A toy robot's chest needs a small silver emblem on its centre line. It sits on a flat plastic panel 1.4 mm thick, which has two 2.6 mm holes, one 9 mm above the other. Another shell lies 0.15 mm behind the panel.

Measured from the lower hole, a round bezel begins 14 mm above and a small recess 5.6 mm below. Raised rods on both sides leave 6 mm free each side of the centre line at 4 mm below the hole, widening to 9.8 mm at 7 mm above it. It carries no load, but children will pick at its edges indoors. 100,000 are needed a year.

The emblem only has to look right, stay straight and resist fingernails. ABS suits this: it moulds crisply, takes silver paint and can be cemented to the panel.

Two 2.5 mm pegs fit the 2.6 mm holes and stop the badge from turning. They are 1.5 mm long: through the 1.4 mm panel, and still 0.05 mm short of the shell behind.

The outline is a shield 17.2 mm high. It is 5 mm wide at the foot and 12.6 mm at its widest, so it follows the free space between the rods. It stands 3.4 mm proud with sides sloping 6°, which release from the mould and give a fingernail less to catch. A recess 1.8 mm deep leaves a raised rim about 1.3 mm wide at its top and a floor 1.6 mm thick, so the piece has no thick core to sink, except at the pegs. There floor and peg together are 3.1 mm thick, and a dimple can show in the silver face. Before the mould is made, each peg must get a 1.2 mm hole up its middle, 1.5 mm deep from its tip, which leaves a wall of 0.65 mm. Everything opens in one straight pull.

The model, in CadQuery:

```python
"""Badge. Heights (v) are measured from the floor under the robot: the panel's lower hole is at v = 202. The badge's back lies at y = 0 and its front faces -y."""

import math
import cadquery as cq

PEG_D = 2.5  # both pegs
FACE = "XZ"  # u = x, v = z, heights toward the front


def tan(degrees):
    return math.tan(math.radians(degrees))


def flipped(points):
    return [(-u, v) for u, v in reversed(points)]


def whole(half):
    """A symmetric outline from its right half."""
    return half + flipped(half)


def inset(points, by):
    """The counterclockwise outline moved inward."""
    flat = [cq.Vector(*p) for p in points]
    moved = []
    for k, p in enumerate(flat):
        a = (p - flat[k - 1]).normalized()
        b = (flat[(k + 1) % len(flat)] - p).normalized()
        q = p + cq.Vector(-a.y - b.y, a.x + b.x) * (by / (1 + a.dot(b)))
        moved.append((q.x, q.y))
    return moved


def section(by, height):
    """The badge's outline moved inward, at a height; its corner radii follow."""
    points = inset(BADGE, by)
    return (
        cq.Sketch()
        .polygon(points + points[:1])
        .vertices("<X or >X")
        .fillet(max(SIDE_R - by, 0.3))
        .reset()
        .vertices("<Y or >Y")
        .fillet(max(END_R - by, 0.3))
        .reset()
        .moved(cq.Location((0, 0, height)))
    )


def pad(by, root, tip, draft):
    """A solid from the height root to tip, which narrows toward tip."""
    narrowed = by + abs(tip - root) * tan(draft)
    return (
        cq.Workplane(FACE)
        .placeSketch(section(by, root), section(narrowed, tip))
        .loft(ruled=True)
    )


BADGE = whole([(2.5, 197.6), (6.3, 209.4), (4.7, 214.8)])
END_R = 0.6
SIDE_R = 0.8
BADGE_PEGS = [(0, 202), (0, 211)]

pegs = cq.Workplane(FACE).pushPoints(BADGE_PEGS).circle(PEG_D / 2).extrude(-1.5)

result = pad(0, 0, 3.4, 6).cut(pad(1.7, 3.4, 1.6, 15)).union(pegs)
```
